At the outer end of a 7 kV vacuum feedthrough, one piece must close the alumina insulator, hold the inner conductor and serve as the contact for a cable plug that takes a 6 mm pin. The insulator ends in a flat shoulder, 19 mm across with a 1 mm rounded rim; from it rises a nose 8.3 mm in diameter and 3 mm high. The conductor comes up through the nose: it is 5 mm thick to 6.5 mm above the shoulder, then 3.9 mm thick for another 8 mm. The plug reaches contact up to 19 mm above the shoulder. Both joints must be tight to 1e-10 mbar·L/s and bear baking at 250 °C. 300 are made yearly.

Alumina cracks if the metal brazed to it shrinks much more on cooling, so the cap is Kovar, whose expansion is close. It is turned from bar and nickel-plated where the filler must wet.

Three stepped bores take the neighbours with 0.1 mm of play on diameter, about 0.05 mm a side for filler: 8.4 mm for the nose, 5.1 for the conductor and 4.0 for its tail. The last ends 0.5 mm beyond the tail, so the conductor seats on its shoulder. The tip above is solid, so no leak path runs through it.

Outside, a 10 mm rim leaves 0.8 mm of wall round the nose, thin enough to give a little. A cone leads to the 6 mm contact, chamfered 0.5 mm for the plug.

The part in build123d (millimetres):

```python
"""Cap."""

from build123d import *

EDGE = 0.5
FIT = 0.1  # play of a machined seat that is welded or brazed
NOSE_D = 8.3
NOSE_L = 3
CAP_D = 10
CAP_L = 5.5
CAP_CONE = 2
TIP_D, TIP_Z = 6, 19
PIN_D = 5
PIN_SEAT = 3.5
TAIL_D = 3.9
TAIL_L = 8
TAIL_DEPTH = NOSE_L + PIN_SEAT + TAIL_L + EDGE
UP = (Align.CENTER, Align.CENTER, Align.MIN)


def turned(profile):
    """A solid of revolution about z, from (radius, z) corners."""
    with BuildPart() as solid:
        with BuildSketch(Plane.XZ):
            Polygon(*profile, align=None)
        revolve(axis=Axis.Z)
    return solid.part


CAP_PROFILE = [(CAP_D / 2, 0), (CAP_D / 2, CAP_L), (TIP_D / 2, CAP_L + CAP_CONE), (TIP_D / 2, TIP_Z - EDGE), (TIP_D / 2 - EDGE, TIP_Z)]

with BuildPart() as cap:
    add(turned([(0, 0), *CAP_PROFILE, (0, TIP_Z)]))
    Cylinder((NOSE_D + FIT) / 2, NOSE_L, align=UP, mode=Mode.SUBTRACT)
    Cylinder((PIN_D + FIT) / 2, NOSE_L + PIN_SEAT, align=UP, mode=Mode.SUBTRACT)
    Cylinder((TAIL_D + FIT) / 2, TAIL_DEPTH, align=UP, mode=Mode.SUBTRACT)

result = cap.part
```
